Cover for the sensor board on a drone's nose. The board carries a satellite receiver that must see the sky through the cover. Heights are from the metal base below, x and y from the board's centre, with the nose toward -y.

- Board: 39.5 × 42 mm, top face at 3.6 mm, lying on four posts.
- Receiver: 18 × 18 mm, its top at 8.4 mm.
- Tapping screws, 2.2 mm, come up through base and board at (±16, ±17.5) and reach 5.4 mm above the board. They must hold board and cover together.
- Six sockets, centred 6.2 mm up: two in front at x = ±9, two on each side at y = ±10.5. Each needs an 8 × 5.2 mm opening.
- Outdoors, in sun and dry air to 40 °C.
- 500 a year.

The receiver rules out metal and the sun rules out plastics that turn brittle, so the box is ASA. At 500 a year it is printed, which needs no mould.

It measures 43 × 46 × 10.7 mm with 1.2 mm walls. That leaves about 0.5 mm beside the board and 1.4 mm above the receiver.

Four bosses, 4.6 mm across, reach from the roof down to the board. They press it onto its posts, and the screws bite in their 1.8 mm holes, so one set of screws holds both pieces. The bosses are 6.2 mm long, more than the screws' 5.4 mm. The skirt ends 0.3 mm above the base. If it touched first, the board could rattle.

The box prints with its roof on the bed. Walls and bosses then grow straight up, and only the 8 mm tops of the openings have to be bridged.

The part in build123d (millimetres):

```python
"""Nose box."""

from build123d import *

UP = (Align.CENTER, Align.CENTER, Align.MIN)


def four(x, y):
    """The corners of a rectangle about the origin."""
    return [(-x, y), (-x, -y), (x, y), (x, -y)]


BOARD_T = 1.6
BOSS_H = 2
BOX_W, BOX_L, BOX_H, BOX_WALL, BOX_SCREWS = 43, 46, 11, 1.2, four(16, 17.5)
BOX_SEAM = 0.3  # under the skirt, so that the bosses always reach the board
PORT_W, PORT_H, PORT_Z, FRONT_PORTS, SIDE_PORTS = 8, 5.2, 6.2, (-9, 9), (-10.5, 10.5)


def box_ports():
    """The six sockets' openings in the nose box, each on a plane whose z points out of its wall."""
    front = [Plane((x, -BOX_L / 2, PORT_Z), x_dir=(1, 0, 0), z_dir=(0, -1, 0)) for x in FRONT_PORTS]
    return front + [Plane((side * BOX_W / 2, y, PORT_Z), x_dir=(0, 1, 0), z_dir=(side, 0, 0)) for side in (-1, 1) for y in SIDE_PORTS]


boss_z = BOSS_H + BOARD_T
with BuildPart() as box:
    with BuildSketch(Plane.XY.offset(BOX_SEAM)):
        RectangleRounded(BOX_W, BOX_L, 3)
    extrude(amount=BOX_H - BOX_SEAM)
    chamfer(box.edges().group_by(Axis.Z)[-1], 0.4)
    with BuildSketch():
        RectangleRounded(BOX_W - 2 * BOX_WALL, BOX_L - 2 * BOX_WALL, 3 - BOX_WALL)
    extrude(amount=BOX_H - BOX_WALL, mode=Mode.SUBTRACT)
    # The bosses hold the board down and take the tapping screws
    with Locations(*[(x, y, boss_z) for x, y in BOX_SCREWS]):
        Cylinder(2.3, BOX_H - BOX_WALL - boss_z, align=UP)
        Cylinder(0.9, BOX_H - BOX_WALL - boss_z, align=UP, mode=Mode.SUBTRACT)
    with Locations(*box_ports()):
        Box(PORT_W, PORT_H, 2 * BOX_WALL + 0.2, mode=Mode.SUBTRACT)

result = box.part
```
